All outside electrical connections of a mains-powered vacuum pump sit on one plate in the side of its cast base. Design that plate.

Positions are in mm from the recess centre, right and up, seen from outside.

- **Recess:** 197 × 57, corner radius 26.5, 2 deep. M4 threads at x = −68, 0 and 68, y = ±21.5.
- **Mains inlet, IEC C14:** centre (−68, 3), body 27.1 × 19.6, M3 screws 20 to each side.
- **Rocker switch:** centre (−18, 4), body 21.8 × 27.8.
- **Lamp:** 5 across, at (−18, −17.5).
- **Two signal sockets:** 16 across, at (26, 4) and (66, 4), held by nuts.
- **Earth stud:** M4, welded to the back at (46, −12).

Switch and lamp snap in behind a 1.5 mm edge. Users push plugs and the switch by hand. The plate can be touched, so it must be earthed. Rooms are at 5 to 40 °C. Quantity: 3,000 a year.

Everything here lies in one plane, so a flat sheet does the job. I laser-cut it, which makes the odd-shaped openings without a punch for each, and powder coat it to match the base. The back is masked, as powder on both faces would thicken the edge for the switch and lamp by up to 0.16 mm.

The sheet is 1.5 mm thick because the switch and lamp snap behind an edge of that size. It also lies 0.5 mm below the rim of the recess. Aluminium 5052 takes the welded earth stud; the stud's contact stays free of powder.

The outline is 196 × 56 mm with 26 mm corners, which leaves 0.5 mm all round. Six 4.5 mm holes give the M4 screws 0.25 mm of play on each side and hold both long edges against the push of a plug.

Openings follow the bodies closely: 27.5 × 20 mm for the inlet, 22.2 × 28.2 for the switch, 5.3 for the lamp and 16.4 for the sockets. The last three are cut 0.2 mm wider for the powder, which lies 0.06 to 0.08 mm thick on their edges. It would close a 5.1 mm hole to 4.94 to 4.98 mm, and the 5 mm lamp wouldn't go in; 5.3 mm leaves 5.14 mm or more after coating, and still 5.04 mm if the laser cuts 0.1 mm small. Openings of 22 × 28 and 16.2 mm would leave switch and sockets as little as 0.04 mm of play, which the laser's ±0.1 mm can use up; with 0.2 mm more they keep at least 0.14 mm even then. About 4.8 mm of metal stays between switch and lamp, and 4.5 mm between the inlet's opening and its screw holes.

The model, in build123d:

```python
"""Connector plate."""

from math import radians, tan
from build123d import *

PANEL_L = 196
PANEL_H = 56
PANEL_R = 26
PANEL_T = 1.5
PANEL_SCREWS = [(x, z) for x in (-68, 0, 68) for z in (-21.5, 21.5)]
MAINS, SWITCH, LAMP, SOCKETS = (-68, 3), (-18, 4), (-18, -17.5), [(26, 4), (66, 4)]
MAINS_CUT, SWITCH_CUT, LAMP_D, SOCKET_D = (27.5, 20), (22, 28), 5, 16  # IEC 60320 C14, screws 40 apart
COAT = 0.2  # powder on the edges closes an opening by up to 0.16
MAINS_SCREWS = [(MAINS[0] + x, MAINS[1]) for x in (-20, 20)]


def posts(plane, places, d, height, taper=0, mode=Mode.ADD):
    """Round bosses that rise from the plane."""
    with Locations(*[plane * Pos(*at) for at in places]):
        low = (Align.CENTER, Align.CENTER, Align.MIN)
        if taper:
            Cone(d / 2, d / 2 - height * tan(radians(taper)), height, align=low, mode=mode)
        else:
            Cylinder(d / 2, height, align=low, mode=mode)


def holes(plane, places, d, depth):
    """Holes sunk into the face that the plane lies on."""
    posts(plane.offset(-depth), places, d, depth, mode=Mode.SUBTRACT)


def drafted(sketch, height, taper, mode=Mode.ADD):
    """Extrudes a sketch with walls that lean in."""
    for face in sketch.faces():
        with BuildPart() as prism:
            extrude(face, height)
            if taper:
                draft(prism.faces().filter_by(Plane(face), reverse=True), Plane(face), taper)
        add(prism.part, mode=mode)


def pad(plane, at, size, radius, height, taper=0, mode=Mode.ADD):
    """A block with round corners that rises from the plane."""
    with BuildSketch(plane) as outline, Locations(at):
        RectangleRounded(*size, radius)
    drafted(outline.sketch, height, taper, mode)


def top(z):
    return Plane.XY.offset(z)


with BuildPart() as part:
    pad(Plane.XY, (0, 0), (PANEL_L, PANEL_H), PANEL_R, PANEL_T)
    pad(Plane.XY, MAINS, MAINS_CUT, 2, PANEL_T, mode=Mode.SUBTRACT)
    pad(Plane.XY, SWITCH, [s + COAT for s in SWITCH_CUT], 0.5, PANEL_T, mode=Mode.SUBTRACT)
    for places, d in ((PANEL_SCREWS, 4.5), (MAINS_SCREWS, 3.4), ([LAMP], LAMP_D + 0.1 + COAT), (SOCKETS, SOCKET_D + 0.2 + COAT)):
        holes(top(PANEL_T), places, d, PANEL_T)

result = part.part
```
